Two catches keep a 0.25 kg battery in a notebook computer: one springs back by itself, the other must stay where the user puts it. Both slide 3 mm toward −x on a 1.4 mm thick floor; 400,000 are needed a year, and one design for both would save a tool. From the catch's centre on the floor, in its holding position, the floor has a slot 15.2 x 4.4 mm centred at x −1.5. A knob outside sends two 2 mm pegs up through it, 7 mm apart.

The battery arrives along −y. Its front wall ends up at y 15 to 16.2, with an opening from x −5.4 to 2; the pocket behind it runs on to x 4.2 and back to y 20.1. The spring, 3 mm outside, 2.3 mm inside and 12 mm long as fitted, bears on a seat at x −22, 2 mm above the floor. Beside the staying catch stands a 2.2 mm post, 3 mm high, at x 19, y 2.15.

One moulding does both jobs: it has a pin for the spring and a finger for the post, and each position uses only one of them. Acetal suits it, since it slides on metal without grease and bends repeatedly.

The hook reaches into the pocket and catches 1.7 mm behind the battery's wall, so the 3 mm travel frees it with room to spare. Its sloping nose lets the arriving battery push the sprung catch aside.

The finger is 1.5 mm thick and bends over 13.5 mm. Its rounded tooth has to pass the post by about 0.87 mm, which strains the root by 1.5 x 1.5 x 0.87 / 13.5² = 1.1%. It presses with only about 2 N, so the click is light.

A block under the body runs in the floor slot. Two 2.1 mm holes take the knob's pegs, whose ends are headed over on top. The 1.8 mm pin ends 1 mm short of the spring's seat at full travel.

The model, in FreeCAD:

```python
"""Battery slider. As the release it has a spring on its pin; as the lock it stays at either end by the tooth on its finger."""

import FreeCAD as App
import Part
from FreeCAD import Vector

SIDES = (1, -1)
THICK = 20
CAST = 1.4
PLAY = 0.2
FLOOR = CAST - THICK
BAY_Y = 196
PACK_FRONT = BAY_Y + 0.5
PACK_WALL = 1.2
SLIDER_Y = 181.5
KNOB_PEGS = [(s * 3.5, 0) for s in SIDES]
FINGER = 1.5
FINGER_LIFT = 0.5
FINGER_ROOT = 7
DETENT_X = 20.5
TOOTH = 1.25
SPRING_Z = FLOOR + 2

reach, side = PACK_FRONT + PACK_WALL + 0.4 - SLIDER_Y, FINGER / 2


def prism(points, z, height):
    corners = [Vector(x, y, z) for x, y in points]
    outline = Part.makePolygon(corners + corners[:1])
    return Part.Face(outline).extrude(Vector(0, 0, height))


finger = prism(
    [
        (FINGER_ROOT, -side),
        (DETENT_X + TOOTH, -side),
        (DETENT_X + TOOTH, side),
        (DETENT_X, side + TOOTH),
        (DETENT_X - TOOTH, side),
        (FINGER_ROOT, side),
    ],
    FINGER_LIFT,
    3 - FINGER_LIFT,
)
tooth_tip = [e for e in finger.Edges if e.CenterOfMass.y > side + TOOTH - 0.01]
finger = finger.makeFillet(0.2, tooth_tip)

hook = prism(
    [
        (-2, 4),
        (1.8, 4),
        (1.8, reach),
        (3.8, reach),
        (3.8, reach + 0.5),
        (1.3, reach + 3.3),
        (-2, reach + 3.3),
    ],
    0,
    2,
)

knob_guide = Part.makeBox(12, 4, CAST + PLAY, Vector(-6, -2, -CAST - PLAY))
knob_slot = Part.makeBox(2.8, 1.6, 3.5, Vector(-1.4, -0.8, -0.5))
peg_holes = [
    Part.makeCylinder(2.1 / 2, 3 + CAST + PLAY, Vector(x, y, -CAST - PLAY))
    for x, y in KNOB_PEGS
]
spring_pin = Part.makeCylinder(1.8 / 2, 8, Vector(-10, 0, SPRING_Z - FLOOR), Vector(-1, 0, 0))

slider = (
    Part.makeBox(FINGER_ROOT + 10, 8, 3, Vector(-10, -4, 0))
    .multiFuse([finger, hook, knob_guide])
    .cut([knob_slot] + peg_holes)
    .fuse(spring_pin)
    .removeSplitter()
)

result = slider
Part.show(result)
```
